Inside a small rotary switch, this moving contact joins a common track to one of four output pads, at 100 mA and 5 V, for 300 end-to-end cycles after long rests. Both lie flush in one floor at 2.1 to 3.4 mm radius from the rotor's axis, the pads 24° wide with 12° gaps that must not be bridged; the rotor's flat back is 1.1 mm above the floor, with two 0.6 mm pegs opposite each other at 1.96 mm radius, and the contact points must be centred on a line through the axis, 67° clockwise from the pegs' line, seen from the dial. A fixed 1.8 mm ledge rises 1.0 mm from the floor on the axis, and a wall stands at 3.7 mm radius. We need 300,000 a year, working from -20 to 60 °C.

Spring and conductor are one piece here: phosphor bronze strip, 0.12 mm thick, gold plated and formed in a progressive die. A flat plate sits on the pegs through 0.7 mm holes, and a 2.2 mm hole clears the ledge.

Two equal arms point opposite ways, so their forces balance about the axis. Each is 1.2 mm wide and slit into two fingers, which follow the floor separately. A dome under each finger keeps the cut edges off the contacts. The two domes of an arm span 8.6°, less than the 12° gap, so pads are never bridged.

From root to dome an arm is 3.2 mm long. It is bent 6° further than it sits, so assembly presses it back by 3.2 x sin 6° = 0.33 mm. The plate twists as well, which softens the arm; I estimate 0.2 N each, to be tested. Round-ended reliefs beside the roots keep the bends clear of the plate.

CAD program (FreeCAD, mm):

```python
"""Wiper."""

import FreeCAD as App
import Part
from FreeCAD import Vector
from math import radians, tan

side = 10
play = 0.2
ledge_d = 1.8
wiper_z = 1.1
wiper_t = 0.12
wiper_bend_r = 0.3
finger_w, finger_y, finger_root, finger_tip, finger_fall = 1.2, -2.2, -1.5, 2, 19
split_w, relief_w, dome_x, dome_r, dome_h = 0.16, 0.3, 1.7, 0.18, 0.1
plate_end, plate_heel, plate_knee, plate_toe, plate_neck, plate_r = 3, 2.1, 1.8, 2.5, 0.6, 0.2
peg_hole_d = 0.7
peg_spots, ledge_hole_d = [(-1.9, -0.5), (1.9, 0.5)], ledge_d + 2 * play
dome_ys = [finger_y + way * (finger_w + split_w) / 4 for way in (1, -1)]


def finger_path():
    """Middle line of a wiper arm as it sits: flat, down toward the contact floor, and level again in the foot."""
    top_z, foot_z = wiper_z - wiper_t / 2, dome_h + wiper_t / 2
    knee_x = finger_root + (top_z - foot_z) / tan(radians(finger_fall))
    return [(finger_root - relief_w, top_z), (finger_root, top_z), (knee_x, foot_z), (finger_tip, foot_z)]


def finger_side(way):
    """Upper (1) or lower (-1) face line of a wiper arm, with sharp bends."""
    miter = wiper_t / 2 * tan(radians(finger_fall / 2))
    shifts = (0, miter, miter, 0)
    return [(x + way * shift, z + way * wiper_t / 2) for (x, z), shift in zip(finger_path(), shifts)]


def bend_edge(shape, point):
    """Selects the edge across the arm at a point of its side view."""
    middle = Vector(point[0], finger_y, point[1])
    return min(shape.Edges, key=lambda e: e.CenterOfMass.distanceToPoint(middle))


# Two like arms, each split into two fingers: one runs over the outputs, the other on the common track
upper, lower = finger_side(1), finger_side(-1)
profile = [Vector(x, finger_y - finger_w / 2, z) for x, z in upper + lower[::-1]]
arm = Part.Face(Part.makePolygon(profile + profile[:1])).extrude(Vector(0, finger_w, 0))
arm = arm.makeFillet(wiper_bend_r + wiper_t, [bend_edge(arm, upper[1]), bend_edge(arm, lower[2])])
arm = arm.makeFillet(wiper_bend_r, [bend_edge(arm, lower[1]), bend_edge(arm, upper[2])])

split_r = split_w / 2
split_start = Vector(split_r, finger_y + split_r, 0)
split_back = Vector(split_r, finger_y - split_r, 0)
split_end = Part.Arc(split_start, Vector(0, finger_y, 0), split_back).toShape()
split_sides = Part.makePolygon(
    [split_back, Vector(side, finger_y - split_r, 0), Vector(side, finger_y + split_r, 0), split_start]
)
split = Part.Face(Part.Wire([split_end] + split_sides.Edges)).extrude(Vector(0, 0, wiper_z))
arm = arm.cut(split)

# A dome under each finger keeps its cut edges off the floor
domes = [Part.makeSphere(dome_r, Vector(dome_x, y, dome_r), Vector(0, 0, 1), -90, 0, 360) for y in dome_ys]
hollows = [Part.makeSphere(dome_r, Vector(dome_x, y, dome_r + wiper_t)) for y in dome_ys]
arm = arm.fuse(domes).cut(hollows)

# Plate
root, outside, inside = finger_root - relief_w, finger_y - finger_w / 2, finger_y + finger_w / 2 + relief_w
plate_z = wiper_z - wiper_t
outline = []
# Half of the outline, from one end to the other; the rest is the same, turned half round
for way in (1, -1):
    relief_start = Vector(way * root, way * (inside - relief_w), plate_z)
    relief_middle = Vector(way * (root - relief_w / 2), way * (inside - relief_w / 2), plate_z)
    relief_end = Vector(way * root, way * inside, plate_z)
    outline += Part.makePolygon(
        [
            Vector(-way * plate_end, -way * plate_knee, plate_z),
            Vector(-way * plate_heel, way * outside, plate_z),
            Vector(way * root, way * outside, plate_z),
            relief_start,
        ]
    ).Edges
    outline.append(Part.Arc(relief_start, relief_middle, relief_end).toShape())
    outline += Part.makePolygon(
        [
            relief_end,
            Vector(way * plate_toe, way * inside, plate_z),
            Vector(way * plate_end, -way * plate_neck, plate_z),
            Vector(way * plate_end, way * plate_knee, plate_z),
        ]
    ).Edges
plate = Part.Face(Part.Wire(outline)).extrude(Vector(0, 0, wiper_t))
corners = [
    e
    for e in plate.Edges
    if abs(e.tangentAt(e.FirstParameter).z) > 0.99 and abs(e.CenterOfMass.x) > plate_heel + 0.01
]
plate = plate.makeFillet(plate_r, corners)
holes = [Part.makeCylinder(ledge_hole_d / 2, wiper_t, Vector(0, 0, plate_z))]
holes += [Part.makeCylinder(peg_hole_d / 2, wiper_t, Vector(x, y, plate_z)) for x, y in peg_spots]
plate = plate.cut(holes)

result = plate.fuse([arm, arm.rotated(Vector(0, 0, 0), Vector(0, 0, 1), 180)]).removeSplitter()
Part.show(result)
```
